Inside a prosthetic thigh socket, one place at the rear needs a softer bearing surface than the bare plastic.

- Wall: soft polyethylene, close to a cylinder of 75 mm radius with a vertical axis. Above the sore place it begins to flare outward to the brim, most towards the inner side of the thigh: by up to 4 mm within 20 mm of height.
- Hold: contact cement on the pad's back. The polyethylene is roughened, flame-treated and primed first, or the glue won't take.
- Datum: the centre of the sore place on the wall. A rivet head 6.5 mm across lies 40 mm above it and must stay uncovered.
- Spread up to a quarter of a 125 kg wearer's weight, about 310 N, at no more than 0.2 MPa.
- No sharp corner that can catch the wearer's silicone liner as the socket is put on.
- Warmth, sweat and daily rubbing.
- The fitter must be able to trim it for the wearer.
- 300 a year.

Leather yields a little, stands rubbing and sweat, and can be trimmed with a knife at the fitting. The pad is cut from 3 mm hide and formed to a 73 mm radius. Against the wall's 75 mm that leaves its ends only about 0.1 mm off, which the glue takes up. But if it were straight from bottom to top, its upper edge would stand up to 4 mm off the wall where that flares. So before it is glued it is moulded damp against the wall, in its place, and left to dry there. The program draws the flare that this gives it, about 3.5 mm at the most; the wall itself sets the final shape.

The pressure limit sets the size: 310 N at 0.2 MPa needs 1,550 mm². An oval of about 52 × 46 mm has some 1,880 mm², which brings the pressure down to 0.16 MPa. The longer side runs round the wall. The height of 46 mm reaches only 23 mm above the centre, well short of the rivet head.

An oval has no sharp corners in its outline, but a square rim would be a step 3 mm high, which can catch the liner as the thigh slides in. So the edge towards the limb is rounded to 1.5 mm all round before the pad is glued in. That leaves a full face of about 49 × 43 mm, some 1,650 mm², and 0.19 MPa. From a blank of 52 × 46 mm the fitter could then trim only 0.7 mm all round before the face falls below 1,550 mm². So the blank is cut 3 mm larger all round, 58 × 52 mm, trimmed at the fitting to no less than the drawn oval, and only then rounded, as the knife leaves a square edge. Even untrimmed it reaches only 26 mm above the centre, clear of the rivet head. A flat blank cut by laser needs no die, so the outline can be changed for one wearer at no cost.

The part in CadQuery (millimetres):

```python
"""Pad. An oval of leather, curved to the wall; its back touches z = 0 at the centre of the sore place. x runs round the wall towards the inner side of the thigh, y up, z outward into the wall."""

import math
import cadquery as cq

PAD_SIZE, PAD_T, PAD_R = (52, 46), 3, 73  # the smallest oval the fitter may leave; the flat blank is cut at 58 x 52
PAD_EDGE = 1.5  # radius of the edge towards the limb, rounded after trimming


def sin(degrees):
    return math.sin(math.radians(degrees))


def cos(degrees):
    return math.cos(math.radians(degrees))


def flare(x, y):
    """How far the pad leans outward there, with the wall against which it is moulded."""
    return max(y + 0.9 * x - 12, 0) ** 2 / 125


neutral, sections = PAD_R - PAD_T / 2, []
for a in range(2, 179, 4):
    x, back, front = PAD_SIZE[0] / 2 * cos(a), [], []
    turn = math.degrees(x / neutral)
    for b in range(-90, 91, 10):
        y = PAD_SIZE[1] / 2 * sin(a) * sin(b)
        z = PAD_T / 2 + flare(x, y)
        inward = PAD_SIZE[1] / 2 * (1 - math.sqrt(1 - (sin(a) * cos(b)) ** 2))  # from the rim
        share = min(inward / PAD_EDGE, 1)  # of the way across the round edge
        back.append((y, z))
        front.append((y, z - PAD_T + PAD_EDGE * (1 - math.sqrt(share * (2 - share)))))
    plane = cq.Plane(
        origin=(neutral * sin(turn), 0, neutral * cos(turn) - PAD_R),
        xDir=(0, 1, 0),
        normal=(cos(turn), 0, -sin(turn)),
    )
    sections.append(cq.Wire.makePolygon([plane.toWorldCoords(p) for p in back + front[::-1]], close=True))

result = cq.Workplane(obj=cq.Solid.makeLoft(sections))
```
